The robot reads a floor tape with a sensor that hangs under its front, where shoes and toys will hit it. I need the piece that hangs it: it holds the sensor at its height, gives way backward at no more than about 30 N, and returns by itself.

Heights are from the floor, x from the middle. Above, a metal bracket stands in front of your part, with its lower edge at 79 mm and three M4 bolts at height 87, x = -70, 0 and 70. The chassis is at 100 mm. Below, the sensor housing sits behind your part. It is 178 mm wide, reaches from 24 to 48 mm, and takes two M4 screws at height 38, x = -81 and 81. Its front should be padded. Keep at least 15 mm off the floor.

Floors are mopped. Quantity: 20 a year.

A hinge with a return spring would need several parts and would collect dirt. A strip of rubber is hinge, spring and padding in one, so I laser-cut a flap from 6 mm EPDM of about 70 Shore A, which stands mop water.

It is 178 mm wide, like the housing, and runs from 21 to 97 mm above the floor, so it covers the housing's whole front and overlaps its lower edge by 3 mm. About 33 mm between the bolts' washers and the housing is free to bend. Folding that by 90 degrees takes 5.5 MPa x 3200 mm4 x 1.57 / 33 mm = 840 N mm, or roughly 20 N at 45 mm below the bend. That is an estimate to test, since rubber stiffness varies. The five holes are 4.5 mm, and the corners are rounded at 4 mm.

CAD program (CadQuery, mm):

```python
"""Sensor flap, drawn lying flat: Y is the height above the floor, X runs from the middle, and Z is the thickness."""

import cadquery as cq

DECK_Z = 100
SENSOR_Z = 24
SENSOR_SCREW_X = 81
SIDES = (1, -1)  # the robot's left, then its right

SENSOR_BOX = (2 * SENSOR_SCREW_X + 16, 36, 24)
SENSOR_SCREW_Z = 14
FLAP_W, FLAP_T, FLAP_TOP, FLAP_LOW = SENSOR_BOX[0], 6, DECK_Z - 3, SENSOR_Z - 3
FLAP_BOLTS, FLAP_SCREWS = [(x, DECK_Z - 13) for x in (-70, 0, 70)], [(s * SENSOR_SCREW_X, SENSOR_Z + SENSOR_SCREW_Z) for s in SIDES]

result = (
    cq.Workplane("XY")
    .center(0, (FLAP_TOP + FLAP_LOW) / 2)
    .rect(FLAP_W, FLAP_TOP - FLAP_LOW)
    .extrude(FLAP_T)
    .edges("|Z")
    .fillet(4)
    .faces(">Z")
    .workplane(origin=(0, 0, FLAP_T))
    .pushPoints(FLAP_BOLTS + FLAP_SCREWS)
    .hole(4.5)
)
```
